- Purpose: clamp a 3 mm rubber squeegee blade evenly against its steel wall, on a robot that dries floors. The blade is changed by hand on site.
- Datum: the floor, and the squeegee's middle line.
- The blade's front face is an upright arc of 1,147 mm radius, hollow toward the strap.
- The wall behind it spans 24 to 54 mm above the floor and 455 mm to each side. A bar closes the space above 54 mm.
- Seven M5 thumb screws, shoulders 10 mm across, stand 40 mm above the floor, evenly spread to 408 mm each side.
- Dirty water and detergent; 70 N of blade drag.
- Yearly need: 150.

The screws could pull a flat strip into the arc, but bending it takes 193,000 × 6.4 / 1,146 = 1,080 N mm, and its tips, 45 mm past the last screws, would dig into the rubber with about 24 N each. So the strap is rolled to the arc and clamps evenly.

It is 304 stainless, 1.52 mm thick, laser-cut and then rolled. It is 22 mm high, from 29 to 51 mm above the floor: its lower edge stays 5 mm above the wall's, so the blade bends over the wall and not over a thin edge, and 3 mm stay free under the bar. The ends stop 5 mm short of the wall's.

The holes are 5.5 mm, which leaves the screws' 10 mm shoulders a ring to press on. All edges, the short ends' too, are deburred because fingers work here, and the strap is powder-coated. Square corners could cut the hand that changes the blade, so all four are rounded to 5 mm in the laser cutting.

CAD program (CadQuery, mm):

```python
"""Front strap."""

import math
import cadquery as cq

THIN = 1.52
CLEAR = {3: 3.4, 4: 4.5, 5: 5.5, 6: 6.6, 8: 9}
FRONT_ARC = (1150, 403)
WALL_X = 455
STRAP_Z = 40
STRAP_HIGH = 22
FRONT_BLADE = 3
STRAP_SCREWS = 7
STRAP_X = 408
CORNER_R = 5  # spares the hand that changes the blade


def strap_angles(arc):
    half = math.asin(STRAP_X / arc[0])
    return [half * (2 * k / (STRAP_SCREWS - 1) - 1) for k in range(STRAP_SCREWS)]


arc = FRONT_ARC
near = arc[0] - FRONT_BLADE - THIN
far = arc[0] - FRONT_BLADE
half_x = WALL_X - 5
low = STRAP_Z - STRAP_HIGH / 2
hole = CLEAR[5]

half = math.asin(half_x / arc[0])
across, ahead = math.sin(half), math.cos(half)

strip = (
    cq.Workplane("XY", origin=(0, -arc[0], low))
    .moveTo(-near * across, near * ahead)
    .threePointArc((0, near), (near * across, near * ahead))
    .lineTo(far * across, far * ahead)
    .threePointArc((0, far), (-far * across, far * ahead))
    .close()
    .extrude(STRAP_HIGH)
    # the four short edges, through the sheet at its corners
    .edges(cq.selectors.LengthNthSelector(0))
    .fillet(CORNER_R)
)

# Holes square to the strap
drill = cq.Workplane("XZ", origin=(0, 0, STRAP_Z)).circle(hole / 2).extrude(18, both=True)
for angle in strap_angles(arc):
    strip = strip.cut(drill.rotate((0, -arc[0], 0), (0, -arc[0], 1), math.degrees(angle)))

result = strip
```
